This part holds pans over two gas burners that stand one behind the other. It lifts off for washing.

- Datum: middle of the part's place, on the steel deck below; x along the burners.
- Burners at x = ±109, y = 0. Their caps are 54 and 72 mm across, with tops at z = 27.
- Pans stand at z = 45, level with a second support alongside.
- Smallest pan base: 120 mm, centred on either burner.
- It stands on four rubber feet at (±186, ±100.5), whose shoulders lie at z = 2. Each has a barbed peg, 5.8 mm across and 3.5 long, for a 5 mm hole.
- Room: 393 by 222 mm.
- Load: a 100 N pan, in the worst case all on one point.
- Flames, boil-overs and dishwashing.
- 30,000 a year.

Flames, boil-overs and dishwashing suit cast iron with vitreous enamel, though a hard knock can chip the enamel or crack the iron. Sand casting makes frame, posts and fingers in one piece, where rod would need a weld at each of sixteen posts. It asks for draft and rounded edges; a core forms the room under the fingers.

The frame is 392 x 221 mm, 20 wide and 8 high. Four tips surround each burner and leave an opening of about 81 mm across the support and 87 mm along it, so a 120 mm pan rests on all four.

The worst place is the lengthwise arm in the middle, which overhangs the cross-bar by 62 mm. There it is about 6 mm wide and 7 deep: 6,200 N·mm over 48 mm³ gives 130 MPa, against about 200 for grey iron. Fingers deepen to 9.5 mm at their posts, where their own bending is greatest. Holes of 5 mm, 4 deep, take the feet at the corners.

The part in CadQuery (millimetres):

```python
"""Left support. Here z = 0 is the frame's underside, 2 mm above the deck."""

from math import degrees, radians, tan
import cadquery as cq

SUPPORT_L, SUPPORT_W, SUPPORT_H, FRAME_W, FRAME_H = 392, 221, 43, 20, 8
FINGER_W, FINGER_H, FINGER_ROOT, FINGER_RUN, POST_LEAN = 8, 7, 9.5, 50, 7
STATIONS = (-153, -109, -64, 0, 64, 109, 153)
SHORT, LONG, ACROSS, ARM = 45, 71, SUPPORT_W / 2 + 1, 66  # reach of the fingers from the edge; ARM counts from the middle
LEFT_FINGERS = (SHORT, LONG, SHORT, ACROSS, SHORT, LONG, SHORT), SHORT, 2 * ARM
RIDGE_Y = 50
FOOT_PEG = 5
FOOT_DEEP = 4
DRILL_POINT = tan(radians(31))
BASE = (True, True, False)


def creases(part, above):
    """The sharp edges of a part that lie above a height."""
    sharp = []
    for edge in part.edges().vals():
        middle = edge.positionAt(0.5)
        if middle.z <= above + 0.1:
            continue
        normals = [face.normalAt(middle) for face in edge.ancestors(part.val(), "Face").Faces()]
        if degrees(normals[0].getAngle(normals[-1])) > 3:
            sharp.append(edge)
    return sharp


def rounded(length, width, radius):
    """A rectangle with rounded corners."""
    return cq.Sketch().rect(length, width).vertices().fillet(radius).reset()


def drilled(d, depth):
    """A hole up from z = 0 that ends in the drill's point."""
    return (
        cq.Workplane("XZ")
        .polyline([(0, 0), (d / 2, 0), (d / 2, depth), (0, depth + d / 2 * DRILL_POINT)])
        .close()
        .revolve(360, (0, 0, 0), (0, 1, 0))
    )


def support_core():
    """The room inside the frame and under the fingers, which deepen toward their posts."""
    length, width, knee = SUPPORT_L - 2 * FRAME_W, SUPPORT_W - 2 * FRAME_W, SUPPORT_H - FINGER_ROOT
    roof = (
        cq.Workplane("XY", origin=(0, 0, knee))
        .rect(length, width)
        .workplane(offset=SUPPORT_H - FINGER_H - knee)
        .rect(length - 2 * FINGER_RUN, width - 2 * FINGER_RUN)
        .loft(ruled=True)
    )
    walls = cq.Workplane("XY").placeSketch(rounded(length - 0.2, width - 0.2, 7)).extrude(SUPPORT_H, taper=2)
    return (
        cq.Workplane("XY")
        .box(length, width, knee, centered=BASE)
        .union(roof)
        .intersect(walls)
        .edges()
        .filter(lambda e: abs(e.Center().z - knee) < 1)
        .fillet(4)
    )


def support_pattern(reaches, end_reach, middle_arm):
    """Frame and fingers, still solid underneath."""
    fingers = cq.Sketch()
    for x, reach in zip(STATIONS, reaches):
        y = (SUPPORT_W - reach + 5) / 2
        fingers.push([(x, y), (-x, -y)]).rect(FINGER_W, reach + 5).reset()
    end_x = (SUPPORT_L - end_reach + 5) / 2
    fingers.push([(end_x, 0), (-end_x, 0)]).rect(end_reach + 5, FINGER_W).reset()
    fingers.push([(0, 0)]).rect(middle_arm, FINGER_W).reset().clean()

    posts = (
        cq.Workplane("XY")
        .rect(SUPPORT_L - 1, SUPPORT_W - 1)
        .extrude(SUPPORT_H, taper=POST_LEAN)
        .edges(">Z")
        .fillet(3.5)
    )
    pattern = cq.Workplane("XY").placeSketch(fingers).extrude(SUPPORT_H + 1, taper=1.3).intersect(posts)
    pattern = pattern.newObject(creases(pattern, 0)).fillet(1.2)

    pattern = pattern.union(cq.Workplane("XY").box(SUPPORT_L + 20, SUPPORT_W + 20, FRAME_H, centered=BASE))
    top = pattern.faces("|Z").filter(lambda f: abs(f.Center().z - FRAME_H) < 0.01).val()
    pattern = pattern.newObject([e for wire in top.innerWires() for e in wire.Edges()]).fillet(3)

    # ridges across the short bars
    ridges = (
        cq.Workplane("XY", origin=(0, 0, FRAME_H))
        .rarray(SUPPORT_L - FRAME_W, 2 * RIDGE_Y, 2, 2)
        .rect(FRAME_W + 10, 7)
        .extrude(2, taper=40)
    )
    outline = (
        cq.Workplane("XY")
        .placeSketch(rounded(SUPPORT_L, SUPPORT_W, 6))
        .extrude(SUPPORT_H + 1, taper=POST_LEAN)
    )
    return pattern.union(ridges).intersect(outline)


def make_support(reaches, end_reach, middle_arm):
    peg = drilled(FOOT_PEG, FOOT_DEEP).val()
    feet = (
        cq.Workplane("XY")
        .rarray(SUPPORT_L - FRAME_W, SUPPORT_W - FRAME_W, 2, 2)
        .eachpoint(lambda loc: peg.moved(loc))
    )
    return support_pattern(reaches, end_reach, middle_arm).cut(support_core()).cut(feet)


result = make_support(*LEFT_FINGERS)
```
